- Job: ties a BT40 tool holder to the spindle's gripper and passes coolant through. 20,000 a year, one per product.
- Datum: the holder's end face, positive toward the gripper.
- Holder: 23 mm collar, not to be overhung; 17 H8 counterbore to -8, mouth chamfer 0.5; M16 x 2 right-hand thread usable to -30.
- Gripper: head 19 and neck 14, both 0/-0.1; pulling face 15° from square, its outer corner at +23; end at +29. The fingers snap on at every tool change.
- Coolant tube: seals on the end round a 7 mm opening; 80 bar.
- Seal: a stock 14 x 1.5 NBR O-ring, squeezed 15 to 25% against the counterbore, filling under 85% of its space.
- Loads: 15 kN pull; no yielding at 37.5 kN. Tightened to 50 N m with an ordinary spanner, about 15.6 kN preload.
- Speed: 15,000 rpm.

The gripper wants a hard face and the pull a tough core, so I turn the body from 16MnCr5 bar, case harden it to 58 HRC and grind the head, upper neck, seat and pilot. Bore, relief and thread stay soft.

The smallest plain section is the 13.6 mm relief, which must pass the holder's thread crests at 13.84. Less the 7 mm bore it has 107 mm²: 351 N/mm² at 37.5 kN, or 497 with all the preload added. The core should yield at 600 or more.

A 1 mm radius under the head keeps cracks from starting. The lower neck stays at its turned 14.35 mm, so the wheel runs out clear of the cone; the fingers must not reach below +11.9.

Two opposite flats, 19 across, keep the balance and clear the pilot by 0.98 mm; 17 would leave no seat beside them.

The groove, 2 mm wide with a 14.7 mm floor, squeezes the ring 22% and is 73% full.

The part in build123d (millimetres):

```python
"""Stud body."""

from math import radians, tan
from build123d import *

LENGTH = 54
PLAY = 0.05  # head, neck and flats are made to the middle of 0/-0.1
PILOT_PLAY = 0.005  # the middle of h6
HEAD_END = 29
HEAD_D = 19 - PLAY
LEAD_LENGTH = 2.7
LEAD_ANGLE = 30
PULL_HEIGHT = 23
PULL_ANGLE = 15
HEAD_EDGE_R = 0.5
NECK_D = 14 - PLAY
BLEND_R = 1
GRIND_STOCK = 0.2
STEP_D = NECK_D + 2 * GRIND_STOCK
STEP_HEIGHT = 11.3
STEP_ANGLE = 30
FLANGE_D = 23
FLANGE_HEIGHT = 4
FLANGE_CHAMFER = 0.5
ACROSS_FLATS = 19 - PLAY
PILOT_D = 17 - PILOT_PLAY
PILOT_LENGTH = 5.8
PILOT_ROOT_R = 0.4  # lies within the counterbore's chamfer
GROOVE_D = 14.7
GROOVE_WIDTH = 2
GROOVE_MID = -2.8
GROOVE_CHAMFER = 0.15
CORNER_R = 0.2  # at the groove's floor
THREAD_D = 16
THREAD_LENGTH = 15
TIP_CHAMFER = 2
RELIEF_D = 13.6
RUNOUT_ANGLE = 30
BORE_D = 7  # DIN 69872 form A
CENTRE_D = 8
CENTRE_ANGLE = 60
TIP = HEAD_END - LENGTH
THREAD_TOP = TIP + THREAD_LENGTH
NOSE_D = HEAD_D - 2 * LEAD_LENGTH * tan(radians(LEAD_ANGLE))
NECK_TOP = PULL_HEIGHT - (HEAD_D - NECK_D) / 2 * tan(radians(PULL_ANGLE))
NECK_FOOT = STEP_HEIGHT + GRIND_STOCK / tan(radians(STEP_ANGLE))
CONE_TOP = FLANGE_HEIGHT + (FLANGE_D - STEP_D) / 2  # 45 degree cone
GROOVE_WALLS = (GROOVE_MID - GROOVE_WIDTH / 2, GROOVE_MID + GROOVE_WIDTH / 2)
RELIEF_TOP = -PILOT_LENGTH - (PILOT_D - RELIEF_D) / 2  # 45 degree lead-in
CREST_TOP = THREAD_TOP - (THREAD_D - RELIEF_D) / 2 / tan(radians(RUNOUT_ANGLE))


def rims(part, *places):
    """The circular edges at each (diameter, height)."""
    return [edge for edge in part.edges().filter_by(GeomType.CIRCLE) for d, z in places
            if abs(2 * edge.radius - d) + abs(edge.arc_center.Z - z) < 0.01]


outline = [  # (diameter, height)
    (0, HEAD_END), (NOSE_D, HEAD_END), (HEAD_D, HEAD_END - LEAD_LENGTH), (HEAD_D, PULL_HEIGHT),
    (NECK_D, NECK_TOP), (NECK_D, NECK_FOOT), (STEP_D, STEP_HEIGHT), (STEP_D, CONE_TOP),
    (FLANGE_D, FLANGE_HEIGHT), (FLANGE_D, 0), (PILOT_D, 0), (PILOT_D, -PILOT_LENGTH),
    (RELIEF_D, RELIEF_TOP), (RELIEF_D, THREAD_TOP), (THREAD_D, CREST_TOP), (THREAD_D, TIP), (0, TIP),
]
with BuildPart() as body:
    with BuildSketch(Plane.XZ):
        Polygon(*[(d / 2, z) for d, z in outline], align=None)
    revolve(axis=Axis.Z)

    # Seal groove
    with BuildSketch(Plane.XY.offset(GROOVE_MID)):
        Circle(FLANGE_D / 2)
        Circle(GROOVE_D / 2, mode=Mode.SUBTRACT)
    extrude(amount=GROOVE_WIDTH / 2, both=True, mode=Mode.SUBTRACT)

    # Blends and chamfers
    fillet(rims(body, (NOSE_D, HEAD_END), (NECK_D, NECK_TOP), (NECK_D, NECK_FOOT), (STEP_D, CONE_TOP),
                (RELIEF_D, RELIEF_TOP), (RELIEF_D, THREAD_TOP)), BLEND_R)
    fillet(rims(body, (HEAD_D, PULL_HEIGHT)), HEAD_EDGE_R)
    fillet(rims(body, (PILOT_D, 0)), PILOT_ROOT_R)
    fillet(rims(body, *[(GROOVE_D, z) for z in GROOVE_WALLS]), CORNER_R)
    chamfer(rims(body, *[(PILOT_D, z) for z in GROOVE_WALLS]), GROOVE_CHAMFER)
    chamfer(rims(body, (FLANGE_D, 0)), FLANGE_CHAMFER)
    chamfer(rims(body, (THREAD_D, TIP)), TIP_CHAMFER)

    # Spanner flats
    with BuildSketch():
        Circle(FLANGE_D)
        Rectangle(2 * FLANGE_D, ACROSS_FLATS, mode=Mode.SUBTRACT)
    extrude(amount=CONE_TOP, mode=Mode.SUBTRACT)

    # Coolant bore
    with Locations(*[Plane(body.faces().sort_by(Axis.Z)[end]) for end in (0, -1)]):
        CounterSinkHole(BORE_D / 2, CENTRE_D / 2, counter_sink_angle=CENTRE_ANGLE)

result = body.part
```
